We need the roof of a rope-hung washing robot's frame; it carries the rope guide, radio, aerial and limit switch. Datum: the frame's middle, on the rear top tube's centre line, y forward, x to the left. Two 25 mm aluminium tubes lie across at y=0 and y=130, tops level. Corner blocks stand at the front beyond x=±122.

The rope guide has a 16 mm spigot at (12, 54) and M4 screws 18 mm either side along x. Other M4 screws: radio (−74, 160) and (30, 160); aerial (45, 157) and (105, 157); switch (−94, 67) and (−50, 67), with an 11 mm cable gland between them at (−72, 67). Three leads of up to 5 mm come up at (58, 83), (72, 62) and (86, 62). Loads are light: under 400 g of equipment and the rope's rubbing. Rain and wash water reach it. 60 a year.

The plate only has to bridge two tubes and hold light equipment, so a flat 3 mm sheet of 5052 does it, laser-cut and welded to the frame. It is 224 mm wide, which leaves 10 mm to each corner block. Its rear edge is flush with the rear tube, and it runs 42.5 mm past the front tube to carry the radio and aerial.

All M4 screws get 5.4 mm holes for clinch nuts, pressed in from below, so that nobody has to hold a loose nut inside the frame. The guide's hole is 16.3 mm, a close fit that places the rope. One 52 x 44 mm opening with round corners takes all three leads and an edge guard. The 10 mm outer corners are safe to the hand once the plate is tumbled.

CAD program (CadQuery, mm):

```python
"""Top plate. z = 0 is its underside; y runs rearward, and the rear tube's centre line lies at y = -255."""

import cadquery as cq

SIDES = (-1, 1)
CLINCH = {3: (4.2, 6.3, 1.5), 4: (5.4, 7.9, 2), 5: (6.4, 8.7, 2), 6: (8.7, 11, 4)}  # clinch nuts: hole, body, height
TUBE = 25
HALF = TUBE / 2
REAR_Y = -255
TRAY_T = 3
ROOF_X = 112
ROOF_Y = (-440, REAR_Y + HALF)
ROOF_SLOT = (72, -330, 52, 44)  # cable way: x, y, width, length
ROPE_X, ROPE_Y = 12, -309  # the rope guide's axis
FAIRLEAD_SPIGOT = 16
FAIRLEAD_SCREW = 18
LIMIT_AT = (-72, -322)
LIMIT_LUG = 22
RADIO_AT, RADIO_LUG, DOME_AT, DOME_LUG = (-22, -415), 52, (75, -412), 30
GROMMET_HOLE = 12
ROOF_NUTS = [(x + s * lug, y) for (x, y), lug in (((ROPE_X, ROPE_Y), FAIRLEAD_SCREW), (RADIO_AT, RADIO_LUG), (DOME_AT, DOME_LUG), (LIMIT_AT, LIMIT_LUG)) for s in SIDES]


def make_top_plate():
    slot = (
        cq.Workplane("XY")
        .box(*ROOF_SLOT[2:], TRAY_T, centered=(True, True, False))
        .edges("|Z")
        .fillet(12)
        .translate((*ROOF_SLOT[:2], 0))
    )
    return (
        cq.Workplane("XY")
        .box(2 * ROOF_X, ROOF_Y[1] - ROOF_Y[0], TRAY_T, centered=(True, True, False))
        .edges("|Z")
        .fillet(10)
        .translate((0, sum(ROOF_Y) / 2, 0))
        .cut(slot)
        .faces(">Z")
        .workplane(origin=(0, 0, TRAY_T))
        .pushPoints(ROOF_NUTS)
        .hole(CLINCH[4][0])
        .pushPoints([(ROPE_X, ROPE_Y)])
        .hole(FAIRLEAD_SPIGOT + 0.3)
        .pushPoints([LIMIT_AT])
        .hole(GROMMET_HOLE)
    )


result = make_top_plate()
```
